A spraying drone needs a tank for 10 L of crop chemicals; 300 a year. Datum: craft centre on the ground, nose -y, mm.

- Hangs by six M4 screws from above: (±118; -14, 45, 104), z = 365. In a hard climb the liquid pulls 200 N.
- Battery tray above: from x = -88 to 88 and y = -118 to 124 it dips to z = 353.5. Two battery straps, 20 mm wide, cross under it at y = -30 and 45, down to z = 352.3.
- Side room: ±140 at z = 365, ±150 at 337, ±165 at 312.
- M4 screws also hold a forward radar (face y = -148, x ±36, z 299 ±21), a ground radar (face z = 236, x ±52, y -82 ±19) and a pump (face z = 213, x ±39, y 42 ±33). 
- Filler neck: welded in at (0, 246), z = 365, spigot 93.9. Drain: welded in at (0, 175), z = 200, spigot 23.9; it must empty the tank.
- No screw may pierce the wall.

HDPE resists the chemicals and can be welded. At 300 a year I mould it rotationally, which makes a closed hollow body with a fairly cheap tool. The powder doesn't fill sharp edges, so they are rounded, and the wall is 3 mm.

The body is faceted and widest at z = 312, where the side room is greatest, and narrows downward. A bay in its top, with its floor at z = 351.5, clears the battery tray by 2 mm and the straps under it by 0.8 mm. Recesses take both radars, and a 44 mm channel runs along the belly from the ground radar to the pump. A flute stiffens each flank.

The bottom is at z = 213, and a sump drops to z = 200 round the drain, so the last liquid collects there.

All 18 screws go into blind moulded pockets, 12 mm deep, with the wall closed round them. They are drilled to 5.6 mm for heat-set inserts. In a hard climb each upper one carries 200 / 6 = 33 N of liquid. Openings of 94 and 24 mm take the welded fittings.

The part in build123d (millimetres):

```python
"""Tank."""

from functools import cache
from math import cos, radians, sin
from build123d import *

TANK_WALL, TANK_FILLET, TANK_EDGE, TANK_TOP, TANK_CREASE, TANK_BOTTOM = 3, 8, 5, 365, 312, 213
NECK_Y = 246
NECK_BORE = 90
SUMP_Z = 200
SPOUT_Y = 175
SPOUT_BORE = 20
WELD_LIP = 2
BAY_Z, RADAR_Y, RADAR_Z, GROUND_RADAR_Y, GROUND_RADAR_Z = 351.5, -148, 299, -82, 236
CHANNEL_W, CHANNEL_TO, CHANNEL_Z = 44, 20, 224  # along the belly, from the ground radar to the pump
TANK_FACETS = [
    ((0, 0, TANK_TOP), 0, 90), ((0, 0, TANK_BOTTOM), 0, -90),
    ((130, -161, TANK_CREASE), 0, 16), ((130, -161, TANK_CREASE), 57, 15), ((158, 0, TANK_CREASE), 90, 24),
    ((0, -164, 264), 0, -55), ((130, -161, TANK_CREASE), 28, -39), ((130, -161, TANK_CREASE), 57, -37),
    ((158, 0, TANK_CREASE), 90, -40),
    ((158, 116, TANK_CREASE), 110, 15), ((137, 174, TANK_CREASE), 123, 4),
    ((54, 302, TANK_CREASE), 155, 3), ((0, 317, TANK_CREASE), 180, 3),
    ((158, 116, TANK_CREASE), 110, -36), ((137, 174, TANK_CREASE), 123, -36),
    ((54, 302, TANK_CREASE), 155, -44), ((0, 317, TANK_CREASE), 180, -51),
]
NUT_BODY_D = 5.6
POCKET_D, POCKET_L, POCKET_DRILLED = 5, 12, 9.8
TRAY_SCREWS = [(x, y) for x in (-118, 118) for y in (-14, 45, 104)]  # about the full tank's centre
RADAR_SCREWS = [(x, z) for x in (-36, 36) for z in (-21, 21)]
GROUND_RADAR_SCREWS = [(x, y) for x in (-52, 52) for y in (-19, 19)]
PUMP_Y = 42
PUMP_SCREWS = [(x, y) for x in (-39, 39) for y in (-33, 33)]
UNDER = (Align.CENTER, Align.CENTER, Align.MAX)
DOWN = Rot(180, 0, 0)
FROM_Y = Rot(90, 0, 0)
BOTH = (1, -1)


def facet(point, bearing, elevation, side=1):
    b, e = radians(bearing), radians(elevation)
    return Plane((side * point[0], *point[1:]), z_dir=(side * sin(b) * cos(e), -cos(b) * cos(e), sin(e)))


def faceted(facets, radius, grow=0, sides=BOTH):
    """A convex body inside its facets and their mirror images, with every edge rounded."""
    with BuildPart() as body:
        Box(1400, 1400, 1400)
        for point, bearing, elevation in facets:
            for side in sides if bearing % 180 else sides[:1]:
                split(bisect_by=facet(point, bearing, elevation, side).offset(-radius), keep=Keep.BOTTOM)
        offset(amount=radius + grow, kind=Kind.ARC)
    return body.part


def drafted_box(half, front, back, low, high, draft, x=None):
    """The six facets of a pad or recess whose sides lean by draft; x moves it off the middle."""
    z = high if draft > 0 else low
    sides = [((half, 0, z), 90, draft)] if x is None else [((x + half, 0, z), 90, draft), ((x - half, 0, z), 270, draft)]
    return sides + [((0, front, z), 0, draft), ((0, back, z), 180, draft), ((0, 0, high), 0, 90), ((0, 0, low), 0, -90)]


RECESS_HALF, RECESS_TOP, RECESS_DRAFT = 46, 335, 8
RADAR_RECESS = [((RECESS_HALF, 0, RECESS_TOP), 90, RECESS_DRAFT), ((0, RADAR_Y, 0), 180, 0), ((0, -260, 0), 0, 0), ((0, 0, RECESS_TOP), 0, 90), ((0, 0, 180), 0, -90)]


def belly_recess(inset):
    """The ground radar's recess, and the channel that runs aft from it."""
    with BuildPart() as recess:
        add(faceted(drafted_box(62, -200, -42, 180, GROUND_RADAR_Z, 10), 3, inset))
        add(faceted(drafted_box(CHANNEL_W / 2, GROUND_RADAR_Y, CHANNEL_TO, 190, CHANNEL_Z, 10), TANK_EDGE, inset))
        fillet(recess.edges(Select.NEW), TANK_EDGE + 1 - inset)
    return recess.part


@cache
def tank_body(inset=0):
    """The tank as a solid, drawn in by inset, in the craft's frame."""
    hollows = [
        faceted(drafted_box(97, -260, 138, BAY_Z, 420, -20), 5, inset),  # battery bay
        faceted(RADAR_RECESS, 3, inset),
        belly_recess(inset),
    ]
    for side in BOTH:  # two pockets under each shoulder, and a stiffening flute down each flank
        hollows += [faceted(drafted_box(24, y - 9, y + 9, 240, 301, 2, x=160), 6, inset, (side,)) for y in (-88, 88)]
        flank = facet((158, 0, TANK_CREASE), 90, -40, side)
        hollows.append(Solid.make_cylinder(25 + inset, 320, Plane(flank.offset(18).origin, z_dir=(side * sin(radians(40)), 0, cos(radians(40)))).offset(-160)))
    with BuildPart() as body:
        add(faceted(TANK_FACETS, TANK_FILLET, -inset))
        add(faceted(drafted_box(40, 125, 226, SUMP_Z, 290, -3), 6, -inset))  # sump
        fillet(body.edges(Select.NEW), TANK_WALL + inset)
        for hollow in hollows:
            add(hollow, mode=Mode.SUBTRACT)
            fillet(body.edges(Select.NEW), TANK_EDGE - inset)  # powder doesn't fill a sharp edge
    return body.part


TANK_NUTS = (
    [Pos(x, y, TANK_TOP) for x, y in TRAY_SCREWS]
    + [Pos(x, RADAR_Y, RADAR_Z + z) * FROM_Y for x, z in RADAR_SCREWS]
    + [Pos(x, GROUND_RADAR_Y + y, GROUND_RADAR_Z) * DOWN for x, y in GROUND_RADAR_SCREWS]
    + [Pos(x, PUMP_Y + y, TANK_BOTTOM) * DOWN for x, y in PUMP_SCREWS]
)


def tank_bosses(inset=0):
    """The moulded pockets for the inserts, or with an inset the wall that closes round them."""
    with BuildPart() as boss:
        Cylinder(POCKET_D / 2 + inset, POCKET_L + inset, align=UNDER)
        fillet(boss.edges().group_by(Axis.Z)[0], inset + 1.5)
    return [place * boss.part for place in TANK_NUTS]


with BuildPart() as liquid:
    add(tank_body(TANK_WALL))
    add(tank_bosses(TANK_WALL), mode=Mode.SUBTRACT)
with BuildPart() as tank:
    add(tank_body())
    add([liquid.part, *tank_bosses()], mode=Mode.SUBTRACT)
    with Locations(*TANK_NUTS):
        Cylinder(NUT_BODY_D / 2, POCKET_DRILLED, align=UNDER, mode=Mode.SUBTRACT)
    with Locations((0, NECK_Y, TANK_TOP)):
        Cylinder(NECK_BORE / 2 + WELD_LIP, 3 * TANK_WALL, mode=Mode.SUBTRACT)
    with Locations((0, SPOUT_Y, SUMP_Z)):
        Cylinder(SPOUT_BORE / 2 + WELD_LIP, 3 * TANK_WALL, mode=Mode.SUBTRACT)

result = tank.part
```
